The front of a toy robot arm's gripper head is a bare rail with open holes, and a small metal-looking badge should cover three of them. The rail's face is 39.4 mm wide and 7.8 mm high. The three holes are 4.9 mm in bore, 8 mm apart on its middle line, with 6.2 mm counterbores at the front; 6.8 mm behind the face each opens into a groove that runs up and down. Behind each of the outer two, the round end of a rib stands 8 mm behind the face. The badge must go on by hand, without glue or loose fasteners, and stay put when the arm is picked up by its nose. 20,000 a year.

The holes themselves can do the fastening. Two split pegs stand on the tile's back, 16 mm apart for the outer two holes, each with a pair of fingers about 1.6 mm thick. Their lips measure 5.6 mm across, so each finger bends 0.35 mm in the 4.9 mm bore and springs out in the groove behind. The lips take hold 7.1 mm from the tile's back, which leaves about 0.3 mm of play. The pegs end at 7.9 mm, just short of the ribs.

The lips point up and down, the way the groove runs, and there they have free room.

The tile is a round-ended slot shape, 23.4 by 7.4 mm, so it covers all three counterbores and stays inside the rail's height. It is 2.8 mm thick, with a 0.4 mm chamfer and two fine V-grooves across the front.

Tile and pegs are one ABS moulding, parted at the tile's back, with slides for the lips. The front is sprayed silver.

The model, in CadQuery:

```python
"""Silver nose tile. It lies on its back: z = 0 is the face that meets the rail, Z points forward and Y up."""

import math
import cadquery as cq

M = 8  # one module: the hole pitch
BEAM_W = 7.4
BEAM_T = 7.8
PIN_D = 4.92
PIN_LIP = 5.6
LIP_RISE = 0.45
LIP_LAND = 0.1
PEG_GAP = 1.8
PEG_W = 3.2
END_PLAY = 0.1  # each element ends this far short of its module
DRAFT = 0.6
TILE_T = 2.8


def lips():
    """Two lips about z = 0, toward +X and -X. Each is as round as the peg, so that it passes the hole once its finger gives."""
    r, shift = PIN_D / 2, (PIN_LIP - PIN_D) / 2
    land, top = LIP_LAND / 2, LIP_LAND / 2 + LIP_RISE
    lip = (
        cq.Workplane("YZ")
        .polyline([(0, -top), (r - LIP_RISE, -top), (r, -land), (r, land), (r - LIP_RISE, top), (0, top)])
        .close()
        .revolve(360, (0, 0), (0, 1))
    )
    return lip.translate((shift, 0, 0)).union(lip.translate((-shift, 0, 0)))


def lip_at(modules):
    """From the tile's back to the crest of the lip."""
    return modules * M - LIP_RISE - LIP_LAND / 2


def peg():
    """Two fingers that hang from z = 0 and snap through a pin hole; their lips point along Y."""
    flare = M * math.tan(math.radians(DRAFT))
    gap = (
        cq.Workplane("YZ")
        .polyline([(-PEG_GAP / 2, 0), (PEG_GAP / 2, 0), (PEG_GAP / 2 + flare, -M), (-PEG_GAP / 2 - flare, -M)])
        .close()
        .extrude(M / 2, both=True)
    )
    length = BEAM_T + END_PLAY
    return (
        cq.Workplane("XY")
        .circle(PIN_D / 2)
        .extrude(-(lip_at(1) - LIP_RISE / 2))
        .union(lips().rotate((0, 0, 0), (0, 0, 1), 90).translate((0, 0, -lip_at(1))))
        .intersect(cq.Workplane("XY").box(PEG_W, M, length).translate((0, 0, -length / 2)))
        .cut(gap)
    )


part = (
    cq.Workplane("XY")
    .slot2D(2 * M + BEAM_W, BEAM_W)
    .extrude(TILE_T)
    .faces(">Z")
    .edges()
    .chamfer(0.4)
)

groove = cq.Workplane("XY").box(0.5, M, 0.5).rotate((0, 0, 0), (0, 1, 0), 45)
for x in (M / 2, -M / 2):
    part = part.cut(groove.translate((x, 0, TILE_T)))

for x in (M, -M):
    part = part.union(peg().translate((x, 0, 0)))

result = part
```
